A robot's hollow head, 0.5 kg, plugs into its neck. The part wanted here locates the head, joins its shells at the bottom and holds the circuit board of its eyes.

Datum: the neck's axis, on the floor of its socket (mm).

- Socket: bore 54, rim at height 35.
- Two M4 set screws point inward at height 13, 45 degrees to each side of straight back. They must hold the head down and stop it turning.
- Head shells: start at 35.6, wall 2.5. Outside, at height 35: 40 to the front, 39 to the back, 36 to each side; at 52: 64, 52 and 51.
- Eye board: upright, its back 56 in front of the axis, centre at height 128. Screw places lie 16 to each side and 19 above and below. A plug stands on the middle of its back.
- The board's lead rises through the neck, 17 beside the axis.
- 200 a year; hidden.

Socket, shells and board need three quite different shapes in one hidden piece. At 200 a year I print it in ABS, which bonds to the shells.

The spigot is 53.4 mm across, for 0.3 mm of play all round. Its 45 mm bore lets the lead through and leaves a 4.2 mm wall. Two blind dimples, 2 mm deep, catch the set screws, which fixes both height and direction.

Above the rim the piece widens into a cup that follows the shells' inside with 0.2 mm for glue, limited to 92 mm across. It ends at height 51.

A mast 6 mm thick and 42 mm wide rises from the cup's front, stiffened behind by a short rib. Four 8 mm posts reach 20 mm forward to the board and have 2.3 mm holes for tapping screws. A 22 mm opening between them clears the plug.

CAD program (build123d, mm):

```python
"""Head core. The spigot that stands in the neck, the cup that the head is bonded round, and the mast of the eye board.

It is drawn where it stands in the robot: x points forward, y to the robot's left, z up from the ground. The brief's datum lies at x = -8, y = 0, z = 1313.
"""

import math
from bisect import bisect
from functools import cache
from itertools import accumulate
from build123d import *

CUT, KEEP = Mode.SUBTRACT, Mode.INTERSECT
SIDES = (1, -1)  # left, right
FAR = 2000
CLEAR = {3: 3.4, 4: 4.5, 5: 5.5, 6: 6.6, 8: 8.2}  # holes that screws pass through
HEIGHT = 1550
SEAM_X = -8  # where the front and back halves of torso and head meet
NECK_Z = 1348
WALL = 2.5  # the mean wall of torso, head and arms; their inside is the tooled face, and the seams are sanded flush before painting
FILL = 0.2  # glue line between the cup and the head's shells: the open halves spring to fit, and gap-filling methacrylate takes up the rest
HEAD = [(z, back, front, half, SEAM_X, 2, 2, 0) for z, back, front, half in (
    (1328, -34, 12, 22), (NECK_Z, -47, 32, 36), (1365, -60, 56, 51), (1390, -79, 74, 69), (1428, -98, 84, 84), (1466, -104, 85, 87), (1502, -94, 77, 78),
    (1528, -71, 55, 57), (1543, -44, 29, 33), (1548, -26, 11, 17), (HEIGHT, -12, -4, 4))]
NECK_GAP = 0.6


def smooth(rows, run):
    """The natural cubic spline through rows, as a function of the distance along them."""
    steps = [b - a for a, b in zip(run, run[1:])]
    rates = [[(v - u) / h for u, v in zip(a, b)] for a, b, h in zip(rows, rows[1:], steps)]
    slopes = [rates[0], *rates]
    for _ in range(25):
        inner = [[(g * (3 * p - a) + h * (3 * q - b)) / (2 * (g + h)) for p, q, a, b in zip(rates[k], rates[k + 1], slopes[k], slopes[k + 2])] for k, (h, g) in enumerate(zip(steps, steps[1:]))]
        slopes = [[(3 * r - s) / 2 for r, s in zip(rates[0], slopes[1])], *inner, [(3 * r - s) / 2 for r, s in zip(rates[-1], slopes[-2])]]

    @cache
    def row(s):
        k = min(max(bisect(run, s) - 1, 0), len(steps) - 1)
        h, t = steps[k], (s - run[k]) / steps[k]
        return [(1 + 2 * t) * (1 - t) ** 2 * a + t * (1 - t) ** 2 * h * p + t * t * (3 - 2 * t) * b + t * t * (t - 1) * h * q for a, b, p, q in zip(rows[k], rows[k + 1], slopes[k], slopes[k + 1])]

    return row


def oval(turn, fullness):
    """A point of the unit superellipse; fullness 2 is a circle."""
    c, s = math.cos(math.radians(turn)), math.sin(math.radians(turn))
    r = (abs(c) ** fullness + abs(s) ** fullness) ** (-1 / fullness)
    return c * r, s * r


def upright(turn, z, back, front, half, mid, before, behind, bust):
    """A point of a level section of body or head."""
    u, v = oval(turn, before if math.cos(math.radians(turn)) > 0 else behind)
    swell = bust * math.exp(-(((abs(v) - 0.5) / 0.24) ** 2)) * math.tanh(2.5 * u * u)
    return Vector(mid + (u * (front - mid) + swell if u > 0 else u * (mid - back)), v * half, z)


class Form:
    """A smooth surface through rows of sizes, and the solids that lie a given depth above or below it."""

    def __init__(self, section, rows, along):
        self.section = section
        self.run = [0, *accumulate(math.dist([a[i] for i in along], [b[i] for i in along]) for a, b in zip(rows, rows[1:]))]
        self.row = smooth(rows, self.run)

    def frame(self, s, turn, lift=0):
        """The point lifted off the surface, and the outward normal."""
        at = lambda s, turn: self.section(turn, *self.row(s))
        normal = (at(s, turn + 0.5) - at(s, turn - 0.5)).cross(at(s + 0.5, turn) - at(s - 0.5, turn)).normalized()
        return at(s, turn) + normal * lift, normal

    def where(self, column, size):
        """How far along the rows that size is reached."""
        low, high = 0, self.run[-1]
        while high - low > 0.001:
            low, high = ((low + high) / 2, high) if self.row((low + high) / 2)[column] / size < 1 else (low, (low + high) / 2)
        return low

    def seat(self, z, turn, lift=0):
        """The plane that touches an upright form at that height: z outward, x level."""
        point, normal = self.frame(self.where(0, z), turn, lift)
        return Plane(point, x_dir=Vector(0, 0, 1).cross(normal), z_dir=normal)

    def levels(self, rows):
        run = self.run[slice(*rows)]
        return [a + (b - a) * k / 3 for a, b in zip(run, run[1:]) for k in range(3)] + run[-1:]

    def curve(self, s, lift, turns, flat, periodic=False):
        points = [self.frame(s, turn, lift)[0] for turn in turns]
        if flat:  # the loft's ends are plane
            middle = sum((self.frame(s, turn, lift)[0] for turn in (0, 90, 180, 270)), Vector()) / 4
            axis = (self.section(0, *self.row(s)) - self.section(180, *self.row(s))).cross(Vector(0, 1, 0)).normalized()
            points = [p - axis * (p - middle).dot(axis) for p in points]
        return Edge.make_spline(points, periodic=periodic, parameters=list(range(len(points) + periodic)))

    @cache
    def solid(self, lift=0, rows=(0, None)):
        """The whole body, lofted from one row to another."""
        levels, turns = self.levels(rows), [7.5 * k + 142.5 for k in range(48)]
        return Solid.make_loft([Wire([self.curve(s, lift, turns, s in (levels[0], levels[-1]), True)]) for s in levels])

    @cache
    def wall(self, outer, inner, sector, rows):
        """A sector of the wall between two depths; without an inner depth it is filled to its chord."""
        levels, turns, wires = self.levels(rows), [sector[0] + 7.5 * k for k in range(round((sector[1] - sector[0]) / 7.5) + 1)], []
        for s in levels:
            faces = [self.curve(s, lift, turns, s in (levels[0], levels[-1])) for lift in (outer, inner) if lift is not None]
            ends = [Edge.make_line(faces[0] @ end, faces[1] @ end) for end in (0, 1)] if inner is not None else [Edge.make_line(faces[0] @ 1, faces[0] @ 0)]
            wires.append(Wire([*faces, *ends]))
        return Solid.make_loft(wires)


head_form = Form(upright, HEAD, (0, 3))
head = head_form.solid


def block(x=(-FAR, FAR), y=(-FAR, FAR), z=(-FAR, FAR)):
    """A box between the given faces."""
    (x0, x1), (y0, y1), (z0, z1) = sorted(x), sorted(y), sorted(z)
    return Solid.make_box(x1 - x0, y1 - y0, z1 - z0, Plane((x0, y0, z0)))


def facing(turn):
    """An upright sketch plane through the origin that looks so many degrees round from the front."""
    c, s = math.cos(math.radians(turn)), math.sin(math.radians(turn))
    return Plane((0, 0, 0), x_dir=(-s, c, 0), z_dir=(c, s, 0))


def rod(d, start, end, plane=Plane.XY, mode=Mode.ADD):
    """A cylinder along the plane's normal between two heights."""
    add(Solid.make_cylinder(d / 2, abs(end - start), plane.offset(min(start, end))), mode=mode)


def across(x=0, y=0, z=0, way=(1, 0, 0)):
    return Plane((x, y, z), z_dir=way)


COLLAR_Z = 1301
COLLAR_FLOOR = 12
NECK_BORE = 54
NECK_SCREW_Z, NECK_DIMPLE = 1326, 24.7  # the set screws seat in dimples of the head's spigot, at this radius
NECK_SCREWS = [across(SEAM_X, 0, NECK_SCREW_Z, facing(turn).z_dir) for turn in (135, -135)]
EYE_Z = 1441
EYE_X = 48
CUP_D, CUP_H = 92, 16
EYE_POST = (16, 19)  # y and z of its screws
TOP = (0, 0, 1)
at = lambda x, y, z, way=TOP: Plane((x, y, z), z_dir=way).location

axis, foot, cup, mast = across(SEAM_X, 0, 0, (0, 0, 1)), COLLAR_Z + COLLAR_FLOOR, NECK_Z + CUP_H, SEAM_X + 30
with BuildPart() as core:
    add(head(-WALL - FILL) & block(z=(NECK_Z + NECK_GAP, cup)))
    rod(CUP_D, foot, cup, axis, KEEP)
    rod(NECK_BORE - 0.6, foot, cup, axis)
    rod(NECK_BORE - 9, foot, cup, axis, CUT)
    for screw in NECK_SCREWS:
        rod(CLEAR[4], NECK_DIMPLE, NECK_BORE, screw, CUT)
    add(block(x=(mast, mast + 6), y=(-EYE_POST[0] - 5, EYE_POST[0] + 5), z=(cup, EYE_Z + EYE_POST[1] + 5)))
    add(block(x=(mast - 6, mast), y=(-2, 2), z=(cup, EYE_Z - 22)))
    rod(22, mast - 1, mast + 7, across(z=EYE_Z), CUT)  # way for the plug
    for y in SIDES:
        for z in SIDES:
            post = across(0, y * EYE_POST[0], EYE_Z + z * EYE_POST[1])
            rod(8, mast, EYE_X, post)
            rod(2.3, EYE_X - 10, EYE_X, post, CUT)

result = core.part
```
